- Lifts a small quadcopter, turning clockwise seen from above. Two of the four rotors use this hand, so 60,000 a year.
- Lift: 16 g at 10,000 rpm in hover, 32 g at 14,000 rpm and 2.2 mN m.
- Datum: the top end of the drive shaft, a hexagon 2.4 mm across flats with an M1.4 thread in its end.
- The gear's boss ends 5.4 mm below the datum. The body's top lies 4 mm below it, with a 6.2 mm hole for the hub.
- Neighbouring rotor axes are 79 mm away and carry propellers of the same size.
- Screw: M1.4 x 4, head 2.7 mm across and 1.2 mm high.
- It strikes furniture now and then. Owners replace it and must recognise its hand. The body carries one raised pip at each rotor of this hand, and two at each of the others.

Knocks decide the material: PP bends where a stiffer plastic would chip, and it moulds well in thin blades. The hub runs parallel at 5.1 mm from 2.6 mm below the shaft's end to 1.5 mm above it, just past the underside of the leading edges, and tapers only above that. If it tapered all the way up, it would be up to 0.18 mm a side narrower under the blades than further down, and catch in the lower half of the mould.

Two blades reach a radius of 37.3 mm, so equal neighbours pass with 4.4 mm between them. The chord is widest, about 10 mm, near 20 mm radius. Pitch falls from 24° at 15 mm to about 12° at the tip, because the tip moves faster through the air. The blade is 0.85 to 0.95 mm thick over its outer part and 0.5 mm at its edges.

The 5.1 mm hub turns freely in the body's hole and ends 1 mm above the gear. A hexagonal socket 4.4 mm deep takes the torque, so the screw only holds the propeller down. Its head sits in a 2.9 mm recess, on 1.2 mm of plastic over the shaft's end. A flared mouth helps the owner find the hexagon. One raised pip on a blade marks the hand.

CAD program (CadQuery, mm):

```python
"""Propeller A. Z points up along the rotor's axis; the datum, the shaft's top end, lies at Z = 27.2."""

import math
import cadquery as cq

PLAY = 0.2
PIP_R = 0.55
PIP_H = 0.2
BLADE_PIP_X = 8.5
CLEAR = 1.6
GEAR_TOP, GATE_ROOM = 21.8, 1                    # the room between gear and propeller takes the vestiges of both their gates
SHAFT_TOP = 27.2
HEX_AF = 2.4
HEX_PLAY = 0.05
BLADE = [(1.5, -1.3, 28.9, 1, 26.6, 0, 1.3), (3, -1.9, 29, 0.6, 26.6, 0.1, 1.2), (6, -3.2, 29.1, 0.5, 26.3, 0.25, 1.1), (10, -4.4, 29.2, 1.5, 25.7, 0.45, 1), (15, -5.1, 29.2, 3.3, 25.4, 0.6, 0.95),
         (20, -5.2, 29.1, 4.4, 25.7, 0.6, 0.9), (25, -4.8, 29, 4.8, 26.3, 0.55, 0.85), (30, -4.1, 28.9, 4.6, 26.8, 0.45, 0.85), (38, -2.3, 28.7, 3.5, 27.5, 0.25, 0.85)]
BLADE_STATIONS = (1.5, 3, 5, 7.5, 10, 13, 16, 20, 24, 28, 33, 38)
BLADE_TIP = [(34.8, -3.6), (36.6, 0.3), (37.1, 4.2)]
BLADE_EDGE = 0.5
HUB_Z, HUB_WAIST, HUB_TOP, HUB_D, HUB_TOP_D, HUB_SEAT, HUB_RECESS = GEAR_TOP + GATE_ROOM, 24.6, 30, 5.1, 4.6, 28.4, 2.9
HUB_SHOULDER = 28.7                              # parallel from the waist to here, above the leading edges' underside, so that both halves of the mould draw


def peg(d, root, tip, draft):
    """A drafted round along Z, d across at its tip."""
    wide = d / 2 + (tip - root) * math.tan(math.radians(draft))
    return cq.Workplane(obj=cq.Solid.makeCone(wide, d / 2, tip - root, cq.Vector(0, 0, root)))


def curve(rows):
    """The natural cubic spline through rows (u, value), as a function of u."""
    us, vs = zip(*rows)
    steps = [b - a for a, b in zip(us, us[1:])]
    slopes = [(b - a) / h for a, b, h in zip(vs, vs[1:], steps)]
    bends = [0.0] * len(us)
    for _ in range(30):
        for k in range(1, len(us) - 1):
            bends[k] = (6 * (slopes[k] - slopes[k - 1]) - steps[k - 1] * bends[k - 1] - steps[k] * bends[k + 1]) / (2 * (steps[k - 1] + steps[k]))

    def value(u):
        k = min(max(sum(knot <= u for knot in us) - 1, 0), len(steps) - 1)
        a, b = u - us[k], us[k + 1] - u
        return vs[k] + slopes[k] * a - a * b * ((steps[k] + b) * bends[k] + (steps[k] + a) * bends[k + 1]) / (6 * steps[k])
    return value


def blade_line(r):
    """The camber line at radius r: points, and the blade's height at each."""
    y0, z0, y1, z1, camber, thick = (curve([(row[0], row[k]) for row in BLADE])(r) for k in range(1, 7))
    steep = math.hypot(1, (z1 - z0) / (y1 - y0))
    shape = [(0, 0, 0), (0.07, 0.32, 0.6), (0.2, 0.72, 0.95), (0.4, 1, 1), (0.65, 0.85, 0.9), (0.87, 0.4, 0.55), (1, 0, 0)]
    return [(cq.Vector(r, y0 + (y1 - y0) * f, z0 + (z1 - z0) * f + camber * bow), steep * (BLADE_EDGE + (thick - BLADE_EDGE) * full)) for f, bow, full in shape]


def blade():
    sections = []
    for r in BLADE_STATIONS:
        top, bottom = ([p + cq.Vector(0, 0, way * h / 2) for p, h in blade_line(r)] for way in (1, -1))
        sections.append(cq.Wire.assembleEdges([
            cq.Edge.makeSpline(top),
            cq.Edge.makeLine(top[-1], bottom[-1]),
            cq.Edge.makeSpline(bottom[::-1]),
            cq.Edge.makeLine(bottom[0], top[0]),
        ]))
    beyond_tip = (
        cq.Workplane("XY")
        .moveTo(*BLADE_TIP[0])
        .threePointArc(BLADE_TIP[1], BLADE_TIP[2])
        .lineTo(40, 5)
        .lineTo(40, -5)
        .close()
        .extrude(HUB_TOP + 1)
    )
    return cq.Workplane(obj=cq.Solid.makeLoft(sections)).cut(beyond_tip)


def hexagon(play, z0, z1):
    """The hexagon by which the gear drives the shaft, and the shaft the propeller."""
    across_corners = (HEX_AF + play) / math.cos(math.radians(30))
    return cq.Workplane("XY", origin=(0, 0, z0)).polygon(6, across_corners).extrude(z1 - z0)


def plain_propeller():
    hub = (
        cq.Workplane("XZ")
        .polyline([(0, HUB_Z), (HUB_D / 2 - 0.05, HUB_Z), (HUB_D / 2, HUB_WAIST), (HUB_D / 2, HUB_SHOULDER), (HUB_TOP_D / 2, HUB_TOP), (0, HUB_TOP)])
        .close()
        .revolve(360, (0, 0), (0, 1))
        .faces(">Z")
        .edges()
        .fillet(0.4)
    )
    wing = blade()
    return (
        hub.union(wing)
        .union(wing.rotate((0, 0, 0), (0, 0, 1), 180))
        .cut(hexagon(HEX_PLAY, HUB_Z, SHAFT_TOP))
        .cut(peg(HEX_AF - PLAY, HUB_Z, HUB_Z + 0.7, 30))                 # lead-in
        .copyWorkplane(cq.Workplane("XY", origin=(0, 0, HUB_TOP)))       # the hexagon takes the torque, the screw only the lift
        .cboreHole(CLEAR, HUB_RECESS, HUB_TOP - HUB_SEAT)
    )


def blade_back(r):
    """y and z of the blade's upper face, at its thickest."""
    point, height = blade_line(r)[3]
    return point.y, point.z + height / 2


def make_propeller_a():
    """Turns clockwise, seen from above."""
    y, z = blade_back(BLADE_PIP_X)
    # The mark of a rotor's hand
    pip = cq.Workplane(cq.Plane((BLADE_PIP_X, y, z + PIP_H - PIP_R), (0, 0, -1), (1, 0, 0))).sphere(PIP_R)
    return plain_propeller().union(pip)


result = make_propeller_a()
```
